A drone's battery sits in the nose and slides back 155 mm to be changed. You design the plate it rides on. x runs forward from the latch's face with the drawer home; y is from the centreline.

- Two channels guide it: grooves 4 mm high, their backs at y = ±30.3, ending at x = 119.5.
- The battery is 150 × 46 × 52 mm, 0.78 kg, its rear at x = 9.5. Two 16 mm straps hold it.
- Behind it a 3 mm stop plate (x = 5.5 to 8.5) has 6 mm tenons at y = ±18.5 that pass right through. In front a 2 mm guard plate (x = 161 to 163) has a 16 mm tenon.
- The nose cone narrows: half-width 34 mm at x = 130, 14.5 mm at x = 167.
- With the drawer back, the latch's 20 × 20 mm head sits under x = 135 to 155 and must be free to rise.

Launch pushes back with 65 N; landings reach 10 g. 200 a year.

The plate must slide in a 4 mm groove and carry 77 N at 10 g. I use 3 mm plywood, laser-cut: flat, light and easily slotted. It is 60 mm wide, which leaves 0.3 mm a side in the channels.

Ahead of the channels about 40 mm of battery overhangs. That is 20 N at 20 mm, or 0.4 N m, on a 60 × 3 mm section: under 5 MPa, little for plywood.

The plate is 167 mm long. From x = 129.5 it tapers to 28 mm at the front, to follow the cone. Its square rear edge bears on the latch and takes the 65 N of the launch.

Slots with 0.2 mm of play take the tenons of stop and guard. Two pairs of 18 × 2.5 mm slots, close beside the battery, pass the straps. A 21 × 21.6 mm window near the front lets the latch's head rise when the drawer is back, so its spring isn't left bent once the battery is out. Until then the battery's underside holds the head 1.5 mm below its rest. The window leaves about 8 mm of wood on each side.

The model, in CadQuery:

```python
"""Battery sled. A drawer that stays in its channels; drawn back under the front hatch, it lets the battery lift straight out.

x is the aircraft's station: the latch's face, the brief's zero, is at 792.5. z = 0 is the plate's underside."""

import cadquery as cq

PLY = 3  # aircraft plywood
SLOT_PLAY = 0.2  # tenons in their slots
SENSOR_X = 611
SENSOR = (48, 52, 60)
BATTERY, BATTERY_X, BATTERY_PLAY = (150, 46, 52), 877, 1
BATTERY_REAR, BATTERY_FRONT = BATTERY_X - BATTERY[0] / 2, BATTERY_X + BATTERY[0] / 2
STOP_X = BATTERY_REAR - BATTERY_PLAY - PLY
STOP_TENON = 6
STOP_TENON_Y = 18.5
GUARD_THICK = 2
GUARD_TENON = 16
GUARD_PAD = 1.5
GUARD_X = BATTERY_FRONT + GUARD_PAD
STRAP_WIDTH = 16
STRAP_X = (835, 888)
SLED_X, SLED_SHOULDER, SLED_WIDTH, SLED_NOSE, SLED_PLAY = (793, 960), 922, 60, 28, 0.3
SLED_TRAVEL = SLED_X[0] - (SENSOR_X + SENSOR[0] / 2 + 3)  # drawn back, the sled ends 3 short of the sensor behind it
PAWL_PLAY = 0.5
PAWL_HEAD = (20, 20)
PAWL_FACE = SLED_X[0] - PAWL_PLAY
PAWL_SHOULDER = PAWL_FACE - PAWL_HEAD[0]

# the latch's head rises into this window, so its arm rests unbent while the drawer stands open and empty
window = (
    cq.Workplane("XY")
    .box(PAWL_HEAD[0] + 2 * PAWL_PLAY, PAWL_HEAD[1] + 2 * (PAWL_PLAY + SLED_PLAY), PLY, centered=(False, True, False))
    .edges("|Z")
    .fillet(1)
    .translate((PAWL_SHOULDER + SLED_TRAVEL, 0, 0))
)

half = [(SLED_X[0], SLED_WIDTH / 2), (SLED_SHOULDER, SLED_WIDTH / 2), (SLED_X[1], SLED_NOSE / 2)]
sled = (
    cq.Workplane("XY")
    .polyline([(x, -y) for x, y in half] + half[::-1])
    .close()
    .extrude(PLY)
    .edges("|Z")
    .fillet(5)
    .pushPoints([(STOP_X + PLY / 2, k * STOP_TENON_Y) for k in (1, -1)])
    .rect(PLY + SLOT_PLAY, STOP_TENON + SLOT_PLAY)
    .extrude(PLY, combine="cut")
    .pushPoints([(GUARD_X + GUARD_THICK / 2, 0)])
    .rect(GUARD_THICK + SLOT_PLAY, GUARD_TENON + SLOT_PLAY)
    .extrude(PLY, combine="cut")
    .pushPoints([(x, k * (BATTERY[1] / 2 + 1.25)) for x in STRAP_X for k in (1, -1)])
    .rect(STRAP_WIDTH + 2, 2.5)
    .extrude(PLY, combine="cut")
    .cut(window)
)

result = sled
```
